This part is the bed of a small motorised linear stage. Measure x from the motor end, y from the centre line and z from the host's surface.

- Guide rail, 12 wide and 145 long: underside at z 7, centred on x 80, +y side as reference. Six M3 screws, 25 apart, reach 4.5 below it.
- Guide block: passes at z 10 and above, out to y ±13.5.
- Two upright plates, 7 thick and 30 wide: feet at z 5, outer faces at x 0 and 160. Each takes two M3 x 8 screws from below at y ±9, 4 from its outer face. Between them, a 3.02 wide, 3.3 high slot fits over a 3 x 6 pin.
- Host: M3 screws from above at x 27.5, 62.5, 97.5 and 132.5, y ±10.
- Switch brackets: M3 in the -y side at x 20, 83 and 139, z 5.
- Load: 110 N along x at z 28, either way.
- 1,500 a year, used indoors.

Most of this shape is one section along 160 mm, and 1,500 a year use 240 m of it. That suits an extrusion in 6063-T6, sawn and milled.

The rail needs one true side. Its groove is milled with the +y flank at y 6 and is 12.15 wide, so the other flank stays 0.15 clear and never fights the reference.

Both ends are stepped down to z 5 over 7 mm. The step's shoulder squares each plate. A 2.98 hole, 3 deep, grips the pin and leaves 3 mm standing for the slot. Counterbores 3.2 deep hide the plate screws' heads from the host and leave 1.8 mm under them.

The host's screws sink 3.5 into the deck at z 8.5. Their 3 mm heads end at z 8, under the passing block. A relief 0.5 deep along the underside keeps the mouths of the rail's threads off the host.

The model, in build123d:

```python
"""Base."""

from build123d import *

LENGTH = 160
WIDTH = 30
EDGE = 0.3
PITCH = {1.6: 0.35, 2.5: 0.45, 3: 0.5, 4: 0.7, 13: 0.5}  # ISO coarse threads, and a fine one for M13, which this part doesn't use
CLEAR = {2.5: 2.9, 3: 3.4}
COUNTERBORE = 6
RUN_OUT = 2  # pitches of core hole under a blind thread
DECK_Z, LIP_Z, STEP_Z, SEAT_Z = 8.5, 10.5, 5, 7
LIP_TOP, LIP_FOOT = 1, 1.8
SEAT_W = 12.15  # the MGN12 rail's reference side lies against the +y flank, and the other flank stands clear
RELIEF_W, RELIEF_H = 12, 0.5  # along the underside
MOUNT_PITCH, MOUNT_PAIRS, MOUNT_ROWS, MOUNT_SINK = 35, 4, 20, 3.5
SWITCH_X, SWITCH_Z, SWITCH_DEPTH = (20, 83, 139), 5, 6  # M3 for limit switch brackets
FOOT_SPAN = 18
FOOT_INSET = 4
FOOT_SINK = 3.2
DOWEL_SINK = 3
DOWEL_HOLE_D = 2.98
DOWEL_DRILL_D, DOWEL_DRILL_DEPTH = 2.8, 3.5  # flat-bottomed
PLATE_T = 7
RAIL_W = 12
RAIL_PITCH = 25
RAIL_HOLES = 6


def row(pitch, count, middle=0):
    return [middle + pitch * (k - (count - 1) / 2) for k in range(count)]


def grid(x_span, y_span, middle=0):
    return [(x, y) for x in row(x_span, 2, middle) for y in row(y_span, 2)]


RAIL_POINTS = [(x, 0) for x in row(RAIL_PITCH, RAIL_HOLES, LENGTH / 2)]
MOUNT_POINTS = [(x, y) for x in row(MOUNT_PITCH, MOUNT_PAIRS, LENGTH / 2) for y in row(MOUNT_ROWS, 2)]
FOOT_POINTS = grid(LENGTH - 2 * FOOT_INSET, FOOT_SPAN, LENGTH / 2)
DOWEL_POINTS = [(x, 0) for x in row(LENGTH - 2 * FOOT_INSET, 2, LENGTH / 2)]
STANDING = (Align.CENTER, Align.CENTER, Align.MIN)
HANGING = (Align.CENTER, Align.CENTER, Align.MAX)


def blind_thread(d, depth):
    Cylinder(d / 2, depth, align=HANGING, mode=Mode.SUBTRACT)
    Cylinder((d - PITCH[d]) / 2, depth + RUN_OUT * PITCH[d], align=HANGING, mode=Mode.SUBTRACT)


def seat(d, depth, lead_in=EDGE):
    Cylinder(d / 2, depth, align=HANGING, mode=Mode.SUBTRACT)
    Cone(d / 2, d / 2 + lead_in, lead_in, align=HANGING, mode=Mode.SUBTRACT)


def base_section(stock=0):
    """Corners (y, z) of the base's section; the extrusion carries stock in the rail's seat."""
    y, groove = WIDTH / 2, RAIL_W / 2 - stock
    half = [(RELIEF_W / 2 - RELIEF_H, RELIEF_H), (RELIEF_W / 2, 0), (y - EDGE, 0), (y, EDGE), (y, LIP_Z - EDGE), (y - EDGE, LIP_Z),
            (y - LIP_TOP, LIP_Z), (y - LIP_FOOT, DECK_Z), (groove, DECK_Z), (groove, SEAT_Z + stock)]
    return half + [(-u, v) for u, v in reversed(half)]


with BuildPart() as base:
    with BuildSketch(Plane.YZ):
        Polygon(*base_section(), align=None)
    extrude(amount=LENGTH)
    with Locations((0, RAIL_W / 2, SEAT_Z)):
        Box(LENGTH, SEAT_W, DECK_Z - SEAT_Z, align=(Align.MIN, Align.MAX, Align.MIN), mode=Mode.SUBTRACT)
    with Locations(*[(x, 0, STEP_Z) for x in (PLATE_T / 2, LENGTH - PLATE_T / 2)]):
        Box(PLATE_T, WIDTH, LIP_Z, align=STANDING, mode=Mode.SUBTRACT)
    with Locations(*RAIL_POINTS):
        Hole(3 / 2)  # M3 through, at the MGN12 rail's pitch
    with Locations(*MOUNT_POINTS, *FOOT_POINTS):
        Hole(CLEAR[3] / 2)
    with Locations(*[(x, y, DECK_Z) for x, y in MOUNT_POINTS]):
        Cylinder(COUNTERBORE / 2, MOUNT_SINK, align=HANGING, mode=Mode.SUBTRACT)
    with Locations(*[(x, y, STEP_Z) for x, y in DOWEL_POINTS]):
        seat(DOWEL_HOLE_D, DOWEL_SINK)
        Cylinder(DOWEL_DRILL_D / 2, DOWEL_DRILL_DEPTH, align=HANGING, mode=Mode.SUBTRACT)
    with Locations(*FOOT_POINTS):
        Cylinder(COUNTERBORE / 2, FOOT_SINK, align=STANDING, mode=Mode.SUBTRACT)
    with Locations(Plane.XZ.offset(WIDTH / 2)), Locations(*[(x, SWITCH_Z) for x in SWITCH_X]):
        blind_thread(3, SWITCH_DEPTH)

result = base.part
```
